A 17 g motor sits in the open-ended pocket of a small plastic gearbox, and something must keep it pressed forward through knocks of about 20 g, some 3 N, yet come off by hand when the motor is changed. The gearbox offers a hook on each of two opposite faces 17.4 mm apart, each 4 mm wide, 3.6 mm long and 1.7 mm high, with its square side forward. From those square sides the faces run 5 mm back; the motor's end cap, 15 mm thick with its rear edge rounded to 1 mm, ends 20 mm back, and a 10 mm round boss on it ends 22 mm back; on one face two solder tags, 17.5 mm back, leave 10.7 mm between them. Indoor use, 40,000 a year.

Holding 3 N and coming off by hand suits an elastic loop better than a clip or screw. The strap is a U of soft TPU, 0.9 mm thick, that goes round the motor's tail and ends in an eye over each hook.

It is moulded 1.4 mm short of the boss, since 0.4 mm would not stretch it. From the hook to the middle of the tail, the inner face would then measure 20.45 + 2.64 + 5.2 = 28.3 mm, and the way over the cap's rounded edge and the boss is only 28.0 mm. The strap's corners would merely bend, and it would press with about 1 N, a third of the knock.

So the whole tail, slanted shoulders included, lies 1 mm nearer the eyes, and the inner face measures 19.45 + 2.64 + 5.2 = 27.3 mm. That stretches each half by 0.7 mm, or 2.6%. With two legs of 0.9 × 7 mm and a modulus near 25 MPa, it presses with 7 to 8 N, and still with about 5 N if the TPU relaxes by a third.

The legs are 9 mm wide at the eyes, where the 4.4 mm opening takes half the width. They narrow to 7 mm toward the tail and pass between the solder tags with 1.8 mm on each side. Ahead of each eye, 2.2 mm of strap bears on the square side of the hook.

The mould parts along the middle of the strap, and two slides form the eyes.

The model, in OpenSCAD:

```openscad
// Motor strap.
//
// x runs back from the gearbox's output shaft, so the hooks' square sides lie at x = 32; z = 0 is midway between the two faces.

$fn = 96;

case_depth = 8.7;
cover_depth = 10;
neck_end = 37;
hook_x = 32;
hook_l = 3.6;
hook_w = 4;
strap_t = 0.9;
strap_w = 7;
strap_stretch = 1.4;
motor_x = 27;
motor_flats = 15;
can_l = 20;
cap_l = 5;
cap_boss = 2;
motor_tail = motor_x + can_l + cap_l + cap_boss;
strap_end = motor_tail - strap_stretch;  // inner face of the tail, 1.4 short of the boss's end; the shoulders move with it

eye = hook_x - 2.2;
half = strap_w / 2;
eps = 0.01;

inside = [
    [eye, case_depth],
    [neck_end + 2, case_depth],
    [strap_end - 1.2, motor_flats / 2 + 0.05],
    [strap_end, 5.2]
];
outside = [
    [strap_end + strap_t, 5.5],
    [strap_end - 0.7, motor_flats / 2 + strap_t],
    [neck_end + 2, case_depth + strap_t],
    [eye, case_depth + strap_t]
];
edge = [
    [eye, half + 1],
    [neck_end + 1, half + 1],
    [neck_end + 3, half],
    [motor_tail + 2, half]
];

// The points mirrored across the x axis, in reverse order
function mirrored(points) =
    [for (i = [len(points) - 1 : -1 : 0]) [points[i][0], -points[i][1]]];

// The bent strip, seen from the side
module side_profile() {
    polygon(concat(inside, mirrored(inside), mirrored(outside), outside));
}

// The strap's outline from above, with the eye for the hook
module plan() {
    difference() {
        polygon(concat(edge, mirrored(edge)));
        translate([hook_x, -(hook_w + 0.4) / 2])
            square([hook_l + 0.4, hook_w + 0.4]);
    }
}

module strap() {
    intersection() {
        rotate([90, 0, 0])
            linear_extrude(height = 2 * (half + 1 + eps), center = true)
                side_profile();
        linear_extrude(height = 2 * cover_depth, center = true)
            plan();
    }
}

strap();
```
